The box-shaped teaching tool on a robot's wrist is open at the front, where a technician reaches in to the air hoses and a rotary union, and it needs a lid. The opening's frame is 96 mm square outside; its upper and lower plates, each 9 mm thick, have M3 threads 6 mm deep in their front edges, 37 mm to each side of the centre and 43.5 mm above and below it. The lid carries no load but is knocked by workpieces, and it should finish flush with the box; 1,500 a year.

The lid only has to close the box and survive knocks, so a flat plate is enough. It is 96 mm square, to finish flush with all four sides.

At the screws it is 3 mm thick. An M3 x 8 screw then reaches 5 mm into the 6 mm threads and doesn't bottom. Four plain 3.4 mm holes take the screws, so the lid comes off with one key.

In the middle a disc 90 mm across stands 1 mm proud, which makes the plate 4 mm thick over most of its area. The screw heads sit in the four thinner corners, about 9 mm clear of the disc's edge.

I mill it from 6061-T6: the step round the disc and the holes are all cut from the front in one clamping.

The part in CadQuery (millimetres):

```python
"""Front plate, drawn in its place on the tool: X points forward, Y left and Z up.
The X axis runs through the middle of the box, and the lid's back lies at x = 145."""

import cadquery as cq

CLEARANCE = {3: 3.4, 4: 4.5, 5: 5.5}
BOX = 96
BOX_FRONT = 145
DECK_THICK = 9
LID_THICK = 3
LID_DISC = 90
LID_SCREWS_Y = (37, -37)
DECK_Z = (BOX - DECK_THICK) / 2

LID_SCREWS = [(y, z) for y in LID_SCREWS_Y for z in (DECK_Z, -DECK_Z)]


def make_front_plate():
    back = cq.Workplane("YZ", origin=(BOX_FRONT, 0, 0))
    disc = back.circle(LID_DISC / 2).extrude(LID_THICK + 1)
    return (
        back.rect(BOX, BOX)
        .pushPoints(LID_SCREWS)
        .circle(CLEARANCE[3] / 2)
        .extrude(LID_THICK)
        .union(disc)
    )


result = make_front_plate()
```
